This part joins a lead screw nut to a syringe plunger on the other side of a plate, and moves 60 mm up and down; 1,200 are needed a year, four per robot. From the syringe's axis, x is to the right; y is rearward from the plate's back face. The plunger's foot is at y -25 and takes an M3 screw from below. Between lies an 8 mm plate with a 13 mm slot, and before it a 2 mm panel with an 11 mm slot, both centred on x 0. The nut is at x -8, y 23: body 10.2 mm, flange 21.8 mm underneath, two M3 screws 16 mm apart along y. A rail block guides the part: its face is at y 10, centred on x 18 and 20 mm wide, with M3 threads 15 x 16 mm apart. A switch above x -14, y 4.2 must sense steel at the top. A jammed syringe loads the plunger with 220 N.

Nut, rail and plunger lie in three places, and any flex between them becomes dosing error. So one block of 6061-T6, 22 mm high, joins all three. Its whole outline is milled from one side.

A finger 9 mm wide goes through the slots, with 1 mm to spare on each side in the panel. Its root has a 3 mm round, which clears the plate's wider slot by 0.76 mm. In a jam, 220 N at 26 mm from the root gives about 8 MPa. The same jam puts 10.6 N m on the rail block, since plunger and screw are 48 mm apart.

The body round the nut is 24 mm wide, to back its 21.8 mm flange, and runs 1 mm behind the plate. A 5.5 mm thick ear seats on the rail block. The block starts 0.5 mm beyond the inner corner's round, so it lies on flat metal.

Aluminium is a poor target for the switch, so a steel M3 screw in the top serves instead.

CAD program (CadQuery, mm):

```python
"""Plunger carriage. Here the plate's back face is at y = 10, so each y is 10 more than in the brief; the carriage's top is at z = -113."""

import math
import cadquery as cq

PITCH = {2: 0.4, 2.5: 0.45, 3: 0.5, 4: 0.7, 5: 0.8, 8: 1.25, 6.35: 0.907}
CLEAR = {2: 2.4, 2.5: 2.9, 3: 3.4, 4: 4.5, 5: 5.5, 8: 9}
PUMP_RAIL = (9, 6.5, 20, 3, 3.5, 105, 10, 20, 39.9, 16, 15, 3)
SYRINGE_Y = -15
FRAME_Y = 10
FINGER_W = 9
FINGER_Z = (-135, -113)
PUMP_RAIL_X = 18
PUMP_BLOCK_Z = sum(FINGER_Z) / 2
LEAD_SCREW_X = -8
LEAD_SCREW_Y = 33
NUT_CIRCLE = 16
NUT_SCREWS = [(LEAD_SCREW_X, LEAD_SCREW_Y - NUT_CIRCLE / 2), (LEAD_SCREW_X, LEAD_SCREW_Y + NUT_CIRCLE / 2)]
PUMP_TARGET = (-14, FRAME_Y + 4.2, FINGER_Z[1])


def core(d):
    return round((d - PITCH[d]) * 20) / 20


def blind_tap(point, d, depth):
    """A tapped hole down from the point: thread, core and drill tip."""
    r, core_r = d / 2, core(d) / 2
    end = depth + 2 * PITCH[d]
    tip = core_r / math.tan(math.radians(59))
    return (
        cq.Workplane("XZ", origin=point)
        .polyline([(0, 0), (r, 0), (r, -depth), (core_r, -depth), (core_r, -end), (0, -end - tip)])
        .close()
        .revolve(360, (0, 0), (0, 1))
    )


def about(size, middle=0):
    return (middle - size / 2, middle + size / 2)


w, seat, h = FINGER_W / 2, FRAME_Y + PUMP_RAIL[6], FINGER_Z[1] - FINGER_Z[0]
xs, back = about(24, LEAD_SCREW_X - 0.5), LEAD_SCREW_Y + 12

# corners (x, y, radius)
corners = [
    (-w, SYRINGE_Y - 6, 3),
    (w, SYRINGE_Y - 6, 3),
    (w, seat, 3),
    (PUMP_RAIL_X + 11.5, seat, 0),
    (PUMP_RAIL_X + 11.5, seat + 5.5, 0),
    (xs[1], seat + 5.5, 3),
    (xs[1], back, 4),
    (xs[0], back, 4),
    (xs[0], FRAME_Y + 1, 1),
    (-w, FRAME_Y + 1, 3),
]
carriage = (
    cq.Workplane("XY", origin=(0, 0, FINGER_Z[0]))
    .polyline([(x, y) for x, y, radius in corners])
    .close()
    .extrude(h)
)
for x, y, radius in corners:
    if radius:
        carriage = carriage.edges(cq.selectors.NearestToPointSelector((x, y, PUMP_BLOCK_Z))).fillet(radius)

top = cq.Workplane("XY", origin=(0, 0, FINGER_Z[1]))
lead_screw_hole = top.center(LEAD_SCREW_X, LEAD_SCREW_Y).circle(10.3 / 2).extrude(-h)
screw_holes = (
    cq.Workplane("XY", origin=(0, 0, FINGER_Z[1]))
    .pushPoints(NUT_SCREWS + [(0, SYRINGE_Y)])
    .circle(CLEAR[3] / 2)
    .extrude(-h)
)
block_holes = (
    cq.Workplane("XZ", origin=(PUMP_RAIL_X, seat + 5.5, PUMP_BLOCK_Z))
    .rarray(PUMP_RAIL[10], PUMP_RAIL[9], 2, 2)
    .circle(CLEAR[3] / 2)
    .extrude(5.5)
)

result = (
    carriage.cut(lead_screw_hole)
    .cut(screw_holes)
    .cut(block_holes)
    .cut(blind_tap(PUMP_TARGET, 3, 7))
)
```
